- Locates the lower edge of a robot's plastic body cover on a pin of the chassis; the cover is lifted off for service.
- Datum: the pin's axis, on the flat steel face from which the pin stands.
- Pin: 8 mm in diameter, 6 or 10 mm high, with a chamfered tip.
- Cover: 3 mm ABS. Its inner face is 27 mm from the axis at its lower edge, 2 mm above the datum, and leans 2 degrees toward the pin as it rises.
- The steel face is 30 mm wide and reaches at least 10 mm past the pin's axis each way.
- Carries a share of the cover's weight, under 10 N, and knocks in use.
- The cover must drop on without aiming at each pin.
- Needed: 8,000 a year.

The cover is formed sheet and can't hold a pin itself, so it gets a block bonded inside. The block is ABS like the cover, so one adhesive suits both faces and they expand alike.

It is a length of 25 mm square bar. One end is sawn at 2 degrees to match the cover's lean, which gives a bond 25 mm wide and 23 mm high. The other end is 9 mm behind the pin's axis. No mould is needed, as the only other work is one drilled hole.

That hole is 8.4 mm, so the cover sits within 0.2 mm of the pin's axis and still lifts off freely. It goes right through, so both pin heights fit. A countersink 10 mm wide underneath leads the block onto the pin.

The part in build123d (millimetres):

```python
"""Cover block. Bonded inside a cover in a jig, and drops over a pin of the chassis; its face leans with the cover's draft."""

import math
from build123d import *

COVER_Z = 53
COVER_DRAFT = 2
FLOOR_Z = 25
FLOOR_T = 6
RIB = 20
FLOOR_TOP = FLOOR_Z + FLOOR_T
RIB_TOP = FLOOR_TOP + RIB
BLOCK_REACH = 27
BLOCK_BACK = 9
BLOCK = 25
DOWEL_D, DOWEL_HOLE = 8, 8.4


def tan(degrees):
    return math.tan(math.radians(degrees))


UNDER = (Align.CENTER, Align.CENTER, Align.MAX)
FLIP = Rot(180, 0, 0)


def bore(places, d, depth):
    with Locations(*places):
        Cylinder(d / 2, depth, align=UNDER, mode=Mode.SUBTRACT)


def countersink(places, d):
    with Locations(*places):
        Cone(0, d / 2, d / 2, align=UNDER, mode=Mode.SUBTRACT)


face = lambda z: BLOCK_REACH - (RIB_TOP + z - COVER_Z) * tan(COVER_DRAFT)
with BuildPart() as block:
    with BuildSketch(Plane.XZ):
        Polygon((-BLOCK_BACK, 0), (face(0), 0), (face(BLOCK), BLOCK), (-BLOCK_BACK, BLOCK), align=None)
    extrude(amount=BLOCK / 2, both=True)
    bore([Pos(0, 0, BLOCK)], DOWEL_HOLE, BLOCK)
    countersink([FLIP], DOWEL_D + 2)

result = block.part
```
